This is the load bed of a 10 t rail cart. It also closes the top of the frame's two beams. Positions count from the centre line and from the near edge.

- The near edge butts against an upright plate 1,350 mm wide.
- Underneath it is welded to beam webs at ±246 and ±354 mm, side sills at ±590, wheel plates at ±446 and ±590 from 1,790 on, cross members at 110, 480, 850, 1,220, 1,500 and 1,780, and an end beam from 2,170 to 2,190.
- Eight pads, 225 mm square and 8 mm thick, are welded on top: at 0 and ±530 in rows 480 and 1,960, and at ±530 in row 1,220.
- Each takes a 100 mm foot in its middle with 12.3 kN, or 15.3 kN in the standing test.
- Two M16 lifting eyes with 24 mm threads screw in at ±170, 2,100. Each pulls about 2 kN at a slant.
- Clear bed at least 2.0 × 1.2 m; pad tops at most 50 mm above the supports.
- Grit and oil; hands touch the edges. 30 a year.

The hardest place is the centre pad in the last row, which has no member under it between 1,780 and the end beam, a gap of 387 mm. A strip as wide as the pad, taken alone, sees 15,300/4 × (387 − 50) = 1.29 kN m. At 20 mm thick that is 86 MPa, so S235 is enough and the load surface stays low.

The plate is 1,350 mm wide to match the upright plate, and 2,200 mm long, which puts its far edge 10 mm past the end beam and leaves a ledge for the weld. One laser-cut piece needs no joint across the bed. The far corners have a 10 mm radius, and the outline is broken by 0.5 mm on both faces for the hands.

The eyes' threads go right through, so grit falls out instead of packing under the screw. The full 20 mm of plate holds the thread. They are tapped after welding and countersunk on top.

The part in CadQuery (millimetres):

```python
"""Deck plate."""

import cadquery as cq

SIDES = (-1, 1)
WIDTH = 1350
LENGTH = 3300
BAY_END = 1100
HEAVY = 20
EDGE_BREAK = 0.5  # ground at 45 degrees on the cut edges that a hand meets
EYE_SOCKETS = [(side * 170, 3200) for side in SIDES]  # M16, open below so that dirt falls through

plate = (
    cq.Workplane("XY")
    .box(WIDTH, LENGTH - BAY_END, HEAVY, centered=(True, False, False))
    .edges("|Z and >Y")
    .fillet(10)
    .faces("<Z or >Z")
    .edges()
    .chamfer(EDGE_BREAK)
    .faces(">Z")
    .workplane(origin=(0, 0, 0))
    .pushPoints([(x, y - BAY_END) for x, y in EYE_SOCKETS])
    .cskHole(16, 16 + 2 * EDGE_BREAK, 90)  # the threads' mouths
)

result = plate
```
